Design the roof and inner wall of a floor robot's right-hand wheel box. Datum: floor under the robot's centre; x right, y forward, z up.

- Box walls: inner faces at x = 175, y = -82 and y = 98, bends of 2 mm inside, top edges at z = 192. The end walls stop at x = 81.
- Two 12 mm guide rods at x = 98, y = ±60, tapped M5, end at z = 190. They must be set parallel. Springs and stops round them push the roof up with 220 N each at most. Each rod's foot bears at x = 82 and has two M5 threads at z = 47.3, 10 either side of the rod.
- The wheel's carrier passes inward, 74 wide, and rises to z = 110. From x = 84 outward it is wider than the opening can be, with 6 mm fillets in the corners.
- A deck post, M6 threads at x = 109, y = -50 and -70, brings 360 N down.
- On top: a computer (M4 at x = 119 and 163, y = -30 and 90) and a clamp (M6 at x = 94, y = 8).
- The floor plate's underside is at z = 114; water splashes below it.

300 a year.

Roof and inner wall are one L of 2 mm S235 with a single fold, so the holes for both ends of the rods come from one laser-cut blank. The piece is 180 mm long and is welded in between the box's end walls. Its outer corners have a 2 mm radius to sit in the box's bends.

The rods' upper holes are 6.2 mm for M5, which gives 0.6 mm each way to set the pair parallel. The feet get 5.5 mm holes. The opening for the carrier is 82 mm wide and ends at z = 114: 4 mm clear above and at each side, but only 1.5 mm where the carrier's fillets pass the wall's edges, and no gap over the floor plate's underside for splashes.

The post's rear screw is 12 mm from the end wall, so the 360 N has a short way into it. Two millimetres of sheet hold too little thread, so computer and clamp get pressed-in nuts, in 5.4 and 8.7 mm holes.

The model, in build123d:

```python
"""Housing roof. Carries the computer."""

from build123d import *

SKIRT_Z = 115
HEAVY = 2
SIDES = (1, -1)  # right, left
CLEAR = {3: 3.4, 4: 4.5, 5: 5.5, 6: 6.6}  # clearance holes
WIDE = {4: 5.2, 5: 6.2, 6: 7.4}  # clearance holes that take up the scatter of a weldment
CLINCH = {3: (4.2, 6.3, 1.5), 4: (5.4, 7.9, 2), 6: (8.7, 11, 4)}  # clinch nuts: hole, body, height
BEAM_X = 115
BEAM_BOLT_Z = 350
FLOOR_Z = SKIRT_Z - 1
WHEEL_D = 150
AXLE_Z = WHEEL_D / 2
HOUSING_L = 184
HOUSING_Y = 8
HOUSING_IN = 80
HOUSING_OUT = 177
HOUSING_TOP = 192
HOUSING_LIP = (115, 40)
GATE_W = 82
TRAVEL = (-12, 15)  # the drive wheel below and above the casters' plane
ROD_X = 98
ROD_Y = 60
CAP_GAP = 0.3
BUFFER = (21, 11.5, 4)  # outside, bore, thickness: it grips the rod
POST_T = 12
POST_PITCH = 20
POST_X, POST_Y = BEAM_X - POST_T / 2, -ROD_Y
ROOF_Z = HOUSING_TOP - HEAVY
AXLE_FLAT = 6
CLAMP_BOLT_X = 94
EAR_T = 2
COMPUTER = (Pos(141, 30, HOUSING_TOP) * Rot(0, 0, -90), (110, 70, 36), [(i * 60, j * 22) for i in SIDES for j in SIDES], [(22 * k, -27) for k in range(-2, 3)])
DRIVER = (Pos(-141, 30, HOUSING_TOP) * Rot(0, 0, 90), *COMPUTER[1:])
RESISTOR = (Pos(-147, -62, HOUSING_TOP), (28, 16, 14), [(i * 19, 0) for i in SIDES], [(0, 0)])
ROOF_UNITS = ((COMPUTER,), (DRIVER, RESISTOR))  # right, left
CUT = Mode.SUBTRACT


def strip(corners, t, radii=None):
    """Section of a folded sheet: one face runs through the corners and the metal lies to its left. The inside radii are t, if not given."""
    face = [Vector(*c) for c in corners]
    ways = [(b - a).normalized() for a, b in zip(face, face[1:])]
    lefts = [Vector(-w.Y, w.X) for w in (ways[0], *ways, ways[-1])]
    back = [p + (m + n) * (t / (1 + m.dot(n))) for p, m, n in zip(face, lefts, lefts[1:])]
    with BuildSketch() as section:
        Polygon(*face, *back[::-1], align=None)
        for p, q, u, v, r in zip(face[1:], back[1:], ways, ways[1:], radii or [t] * len(face)):
            outside, inside = (p, q) if u.cross(v).Z > 0 else (q, p)
            fillet(section.vertices().sort_by_distance(inside)[0], r)
            fillet(section.vertices().sort_by_distance(outside)[0], r + t)
    return section.sketch


def dots(points, d):
    with BuildSketch() as pattern:
        with Locations(*points):
            Circle(d / 2)
    return pattern.sketch


def fixings(*units):
    """Where the heads of the units' screws bear."""
    return [place * Pos(x, y, EAR_T) for place, _, holes, _ in units for x, y in holes]


POST_HOLES = [(POST_Y + j * POST_PITCH / 2, BEAM_BOLT_Z) for j in SIDES]
ROD_HOLES = [(ROD_X, j * ROD_Y) for j in SIDES]
ROOF_SCREWS = [fixings(*units) for units in ROOF_UNITS]


def plan(places):
    return [(p.position.X, p.position.Y) for p in places]


CAP_Z = AXLE_Z - AXLE_FLAT
CARRIER_LOW = CAP_Z + CAP_GAP
ROD_LOW = CARRIER_LOW + TRAVEL[0] - BUFFER[2]  # the rod's shoulder, on its foot
ROD_FOOT_HOLES = [(j * POST_PITCH / 2, ROD_LOW - POST_T / 2) for j in SIDES]


def roof_blank():
    """Roof and inner wall, which are welded in between the housing's walls. The rods hang from the roof, and their feet are screwed to the wall."""
    with BuildPart() as roof:
        section = strip([(HOUSING_OUT - HEAVY, HOUSING_TOP), (HOUSING_IN, HOUSING_TOP), (HOUSING_IN, HOUSING_LIP[1])], HEAVY)
        extrude(Plane.XZ.offset(-HOUSING_Y) * section, HOUSING_L / 2 - HEAVY, both=True)
        fillet(roof.edges().filter_by(Axis.Z).group_by(Axis.X)[-1], HEAVY)
        for holes, d in ((ROD_HOLES, WIDE[5]), ([(POST_X, y) for y, _ in POST_HOLES], CLEAR[6]), ([(CLAMP_BOLT_X, HOUSING_Y)], CLINCH[6][0])):
            extrude(Plane.XY.offset(ROOF_Z) * dots(holes, d), HEAVY, mode=CUT)
        with BuildSketch(Plane.YZ.offset(HOUSING_IN)):
            RectangleRounded(GATE_W, 2 * FLOOR_Z, 2)
            with Locations(*[(rod + y, z) for _, rod in ROD_HOLES for y, z in ROD_FOOT_HOLES]):
                Circle(CLEAR[5] / 2)
        extrude(amount=HEAVY, mode=CUT)
    return roof.part


with BuildPart() as roof:
    add(roof_blank())
    extrude(Plane.XY.offset(HOUSING_TOP) * dots(plan(ROOF_SCREWS[0]), CLINCH[4][0]), -HEAVY, mode=CUT)

result = roof.part
```
